A suction cup's stem slides in a guide that screws into the underside of a vacuum-tight tube. The tube's wall is too thin to hold it, so each guide needs a threaded seat.

Datum: the guide's axis at the tube's underside.

- Tube: 60 mm wide, 3 mm wall, 6 mm outer corner radius, with a 25 mm hole on the datum
- Guide: M24 × 1.5 thread passing up into the tube; its 30 mm hexagon seats on the lower face, and the thread starts 3.15 mm above that
- The cup can pull down with up to 2,400 N (1,700 N at 60 kPa of vacuum, so 1,700 × 85 / 60 at 85 kPa), and is knocked sideways when it lands on a sheet
- Airtight to 85 kPa of vacuum
- The guide must be removable for service
- 1,200 a year, ten to a lifter

A 3 mm wall would lie wholly beside the guide's unthreaded neck. A 12 mm pad leaves 12 − 3.15 = 8.85 mm of thread in mesh, about six turns, which also steadies the guide when the cup is knocked.

The pad is laser cut from S355, 44 mm across the tube and 70 mm along it, with 4 mm corners. The tube's flat is 60 − 2 × 6 = 48 mm wide, so the pad lies wholly on it, with 8 mm to the tube's edge on each side for the airtight weld. The extra length along the tube spreads the side knocks over more of the thin wall. The guide's hexagon, 34.6 mm over its corners, seats fully on the lower face.

The thread is drilled and tapped through after welding, so it stays round, and is masked for paint. A parallel thread is not airtight by itself, so the guide is screwed in with anaerobic sealing compound, of a grade that a spanner can still undo.

The part in build123d (millimetres):

```python
"""Stem pad, as it hangs under the tube: x runs across the tube and y along it.

The guide's hexagon seats on z = 0; the datum, at the tube's underside, is at z = 12.
"""

import math
from collections import namedtuple
from build123d import *

UP = (Align.CENTER, Align.CENTER, Align.MIN)
Z = Vector(0, 0, 1)
Drilled = namedtuple("Drilled", "at along d depth pitch blind", defaults=(0, False))  # with a pitch it is tapped


def tan(degrees):
    return math.tan(math.radians(degrees))


def aim(at, way, toward=None):
    """The place whose z points that way."""
    return Plane(origin=at, z_dir=way, x_dir=toward).location


STEM_PAD_L = 70
STEM_PAD_W = 44
STEM_PAD_T = 12
GUIDE_THREAD = (24, 1.5)


def tapped(at, along, thread, depth, blind=False):
    return Drilled(at, along, thread[0], depth, thread[1], blind)


STEM_PAD_HOLES = [tapped((0, 0, STEM_PAD_T), -Z, GUIDE_THREAD, STEM_PAD_T)]


def core(hole):
    """The drill of a hole: for a thread, its tap drill."""
    return round((hole.d - hole.pitch) * 10 + 0.01) / 10 if hole.pitch else hole.d


def drill(holes):
    for hole in holes:
        with Locations(aim(hole.at, hole.along)):
            with Locations((0, 0, -1)):
                Cylinder(hole.d / 2, hole.depth + 1, align=UP, mode=Mode.SUBTRACT)
            if hole.blind:
                floor = hole.depth + 3 * hole.pitch
                Cylinder(core(hole) / 2, floor, align=UP, mode=Mode.SUBTRACT)
                with Locations((0, 0, floor)):
                    Cone(core(hole) / 2, 0, core(hole) / 2 / tan(59), align=UP, mode=Mode.SUBTRACT)


def holes(d, places):
    with Locations(*places):
        Circle(d / 2, mode=Mode.SUBTRACT)


length = STEM_PAD_W
width = STEM_PAD_L
thickness = STEM_PAD_T
hole = 0
places = ()
drilled = STEM_PAD_HOLES

with BuildPart() as plate:
    with BuildSketch():
        RectangleRounded(length, width, 4)
        if hole:
            holes(hole, places)
    extrude(amount=thickness)
    drill(drilled)

result = plate.part
```
